We need 300 decks a year to carry a robot's mast and electronics above its battery. With x sideways and y rearward from the point midway between the drive wheels, it stands on four M6 posts at x ±96, y -50 and 140, and takes the mast's M8 bolts at x ±80, y -25 and 55, two wheel-spring seats with M5 screws at x ±146, y 0, and units with M4 screws at (±71, 92 and 152), (172, -42 and 112) and (-172, -22 and 92); three cable bundles rise through 25 mm grommets for a 4.8 mm panel, at (119, -40) and (±119, 138). The mast brings a forward moment of 102 N m, and the surrounding shell leaves room from y -68 back to about 200 on the centre line, but only to 150 at x ±205.

One flat plate can take every connection, so there is nothing to bend or weld. It is mild steel of 4.76 mm, which suits the grommets and gives an M4 thread more than six turns, so the units screw straight in without nuts underneath.

The mast's moment reaches the posts as 102 / 0.19 = 537 N, front against back. The longest free stretch is the 85 mm from the rear mast bolts to the rear posts, which gives 46 N m. If only the middle 190 mm of width works, less two 9 mm holes, the stress is about 70 MPa.

The plate is 410 mm wide and runs from y -62 to 172, 6 mm behind the shell's front limit. Square rear corners would strike the shell, so they are rounded to 70 mm.

It is laser cut, the M4 and M5 holes are drilled and tapped, and it is deburred all round and zinc plated. Hands and the battery's lead pass its rear edge when the battery is changed, so no sharp edge may stay there.

The model, in CadQuery:

```python
"""Deck."""

import cadquery as cq

SIDES = (1, -1)  # left, right
CLEAR = {6: 6.6, 8: 9}  # ISO 273 clearance holes
THICK = 4.76
SPINE_Y = 15  # the plane of the mast, the shoulders and the upper arms
SWING_X = 146
POST_X, POST_YS = 96, (-50, 140)
POSTS = [(s * POST_X, y) for y in POST_YS for s in SIDES]
DECK_W, DECK_FRONT, DECK_BACK = 410, -62, 172
GROMMETS = [(119, -40), *((s * 119, 138) for s in SIDES)]  # lidar, motors
MAST_BOLTS = (160, 80)
DRIVER_Y = 122
DRIVER_SCREWS = (142, 60)
COMPUTER, COMPUTER_AT = (44, 140, 115), (172, 35)
ROUTER, ROUTER_AT = (30, 100, 80), (-172, 35)
UNIT_EAR = 7
GROMMET_HOLE = 25  # hole in the panel


def corners(width, height, x=0, y=0):
    return [(x + a * width / 2, y + b * height / 2) for b in (-1, 1) for a in (-1, 1)]


SPRINGS = [(s * SWING_X, 0) for s in SIDES]
UNIT_BOLTS = [
    *corners(*DRIVER_SCREWS, 0, DRIVER_Y),
    *(
        (x, y + s * (size[1] / 2 + UNIT_EAR))
        for size, (x, y) in ((COMPUTER, COMPUTER_AT), (ROUTER, ROUTER_AT))
        for s in SIDES
    ),
]

deck = (
    cq.Workplane("XY", origin=(0, DECK_FRONT, 0))
    .box(DECK_W, DECK_BACK - DECK_FRONT, THICK, centered=(True, False, False))
    .edges("|Z and >Y")
    .fillet(70)
    .edges("|Z and <Y")
    .fillet(10)
)
for size, spots in (
    (CLEAR[6], POSTS),
    (CLEAR[8], corners(*MAST_BOLTS, 0, SPINE_Y)),
    (GROMMET_HOLE, GROMMETS),
    (4, UNIT_BOLTS),
    (5, SPRINGS),
):
    deck = deck.faces(">Z").workplane(origin=(0, 0, 0)).pushPoints(spots).hole(size)

result = deck
```
